- Purpose: the soft face of a prosthetic thumb's tip, which meets the index finger's pad in a pinch and presses keys and cards from the side.
- Datum: the tip joint's axis, x to the end of the thumb, y toward the nail.
- Underneath: an aluminium core. A shoulder stands behind the pad, from the gripping face at x = 5.6 to y = 0 at x = 6. From there the seat rises to y = 4.6 at x = 9.5, and then runs nearly level to the end at x = 28. The core is 15 mm wide, narrowing to 13 mm at x = 21, and from there it closes in a dome to the end.
- A metal key, 3 mm wide, stands on the seat up to x = 22. Its crest runs from y = -1.5 at x = 4 to y = 1.6.
- Force: 11 N in a pinch, and up to 46 N when two fingers close on the thumb.
- Wet and greasy objects, sweat, skin contact; 300 a year.

Small things slip out of a pinch between hard faces, so the pad has to be thick and soft. Silicone, pressed onto the primed core, bonds over the whole seat and stands sweat and grease.

Its face lies at about y = -5.6 in the middle. That makes it some 10 mm thick beside the key and nearly 6 mm over it. The key stops the soft block from rolling sideways under the 46 N, and stiffens its middle.

Toward the end the face curves in to a rounded tip, which the silicone covers on the gripping side. The edges run flush with the core.

Four grooves cross the face at x = 10, 13, 16 and 19 mm, each 0.8 mm wide and 0.35 mm deep. They let water out from under a wet object.

The model, in build123d:

```python
"""Thumb pad."""

import functools
import math
from bisect import bisect
from itertools import accumulate
from build123d import *

PAD_KEY = (3, 2)
PAD_RIB_DEEP = 0.35
TIP_L = 28
TIP_DOME = 7
TIP_ROWS = [(-4, -5.4, 14.6, -7.3, 7.3, 3, 0), (4, -6, 14, -7.6, 7.6, 2.8, 0), (14, -5.6, 11.8, -7.6, 7.6, 2.5, 0), (21, -3.4, 10.3, -6.6, 6.6, 2.3, 0), (TIP_L, -1.6, 9.6, -5.6, 5.6, 2.2, 0)]
TIP_GROOVES = (10, 13, 16, 19)
TIP_PAD = [(5.5, -8), (6, 0), (9.5, 4.6), (30, 4.4)]  # the pad lies on the near side of this line


def outline(points, radius=0):
    """A polygon; a third number in a point rounds that corner, and radius rounds the others."""
    corners = [Vector(p[0], p[1]) for p in points]
    turning = sum(a.X * b.Y - b.X * a.Y for a, b in zip(corners, corners[1:] + corners[:1]))
    with BuildSketch(mode=Mode.PRIVATE) as sketch:
        Polygon(*(corners if turning > 0 else corners[::-1]), align=None)
        for corner, p in zip(corners, points):
            if r := p[2] if len(p) > 2 else radius:
                fillet(sketch.vertices().sort_by_distance(corner)[0], r)
    return sketch.sketch


def slab(plane, sketch, low, high, mode=Mode.ADD):
    """Extrudes a sketch drawn in plane from low to high along its normal."""
    return extrude([plane.offset(low) * face for face in sketch.faces()], amount=high - low, dir=plane.z_dir, mode=mode)


def eased(rows, at):
    """The row at a first value, on curves through the rows that never overshoot them."""
    k = min(max(bisect([r[0] for r in rows], at) - 1, 0), len(rows) - 2)
    rate = lambda i: [(b - a) / (rows[i + 1][0] - rows[i][0]) for a, b in zip(rows[i], rows[i + 1])]
    slope = lambda i: rate(0) if i == 0 else rate(i - 1) if i == len(rows) - 1 else [2 * p * q / (p + q) if p * q > 0 else 0 for p, q in zip(rate(i - 1), rate(i))]
    h = rows[k + 1][0] - rows[k][0]
    t = min(max((at - rows[k][0]) / h, 0), 1)
    return (at, *((1 + 2 * t) * (1 - t) ** 2 * a + t * (1 - t) ** 2 * h * p + t * t * (3 - 2 * t) * b + t * t * (t - 1) * h * q
                  for a, b, p, q in list(zip(rows[k], rows[k + 1], slope(k), slope(k + 1)))[1:]))


def on_section(row, turn):
    """A point of a row's outline; turn runs from 0 at y1 over z1 to pi at y0."""
    x, y0, y1, z0, z1, n, mid = row
    c, s = math.cos(turn), math.sin(turn)
    r = (abs(c) ** n + abs(s) ** n) ** (-1 / n)
    return Vector(x, (y0 + y1) / 2 + (y1 - y0) / 2 * r * c, mid + (z1 - mid if s > 0 else mid - z0) * r * s)


def section(row):
    """A row's outline: two splines that meet on the widest line."""
    edges = []
    for way in (1, -1):
        fine = [on_section(row, way * k * math.pi / 240) for k in range(241)]
        run = [0, *accumulate((b - a).length for a, b in zip(fine, fine[1:]))]
        spots = [(bisect(run, s := run[-1] * k / 14) - 1, s) for k in range(1, 14)]
        points = [fine[0], *(fine[i] + (fine[i + 1] - fine[i]) * ((s - run[i]) / (run[i + 1] - run[i])) for i, s in spots), fine[-1]]
        edges.append(Edge.make_spline(points, [Vector(0, 0, k * way * run[-1] / 14) for k in (1, -1)], parameters=list(range(15)), scale=False))
    return Wire(edges)


def row_at(rows, x, wall=0):
    """The row at x, drawn in by wall."""
    row, before, after = eased(rows, x), eased(rows, x - 0.5), eased(rows, x + 0.5)
    return (x, *(row[i] + wall * math.hypot(1, after[i] - before[i]) * (1 if i % 2 else -1) for i in range(1, 5)), *row[5:])


def body(rows, wall=0, dome=0, count=14, past=0):
    """A smooth solid along x through rows. wall draws it in, dome closes its far end over that length, past lengthens both ends."""
    first, last = rows[0][0] - past, rows[-1][0] + past - dome
    laid = [row_at(rows, first + (last - first) * k / (count - 1), wall) for k in range(count)]
    for turn in (15, 30, 44, 57, 69, 78, 85) if dome else ():
        x, y0, y1, z0, z1, n, mid = row_at(rows, last + (dome - wall) * math.sin(math.radians(turn)), wall)
        f, y = math.cos(math.radians(turn)), (y0 + y1) / 2
        laid.append((x, y + (y0 - y) * f, y + (y1 - y) * f, mid + (z0 - mid) * f, mid + (z1 - mid) * f, n, mid))
    return Solid.make_loft([section(r) for r in laid])


def largest(part):
    return max(part.solids(), key=lambda s: s.volume)


@functools.cache
def tip_body():
    return body(TIP_ROWS, dome=TIP_DOME, count=12)


def tip_pad_room():
    with BuildPart() as room:
        slab(Plane.XY, outline([TIP_PAD[0], (*TIP_PAD[1], 3), (*TIP_PAD[2], 3), TIP_PAD[3], (TIP_PAD[3][0], TIP_PAD[0][1])]), -9, 9)
        slab(Plane.XY, outline([(4, 6), (4, -1.5), (TIP_L - 6, 1.6, 2), (TIP_L - 6, 6)]), -PAD_KEY[0] / 2, PAD_KEY[0] / 2, Mode.SUBTRACT)  # key
    return room.part


with BuildPart() as rubber:
    add(tip_body())
    add(tip_pad_room(), mode=Mode.INTERSECT)
    for x in TIP_GROOVES:
        row = row_at(TIP_ROWS, x + 0.4, PAD_RIB_DEEP)
        arch = [on_section((x, *row[1:]), math.radians(t)) for t in range(130, 231, 20)]
        corners = [arch[-1], Vector(x, arch[-1].Y, -9), Vector(x, -9, -9), Vector(x, -9, 9), Vector(x, arch[0].Y, 9), arch[0]]
        extrude(Face(Wire([Edge.make_spline(arch), *(Edge.make_line(a, b) for a, b in zip(corners, corners[1:]))])), amount=0.8, dir=(1, 0, 0), mode=Mode.SUBTRACT)

result = largest(rubber.part)
```
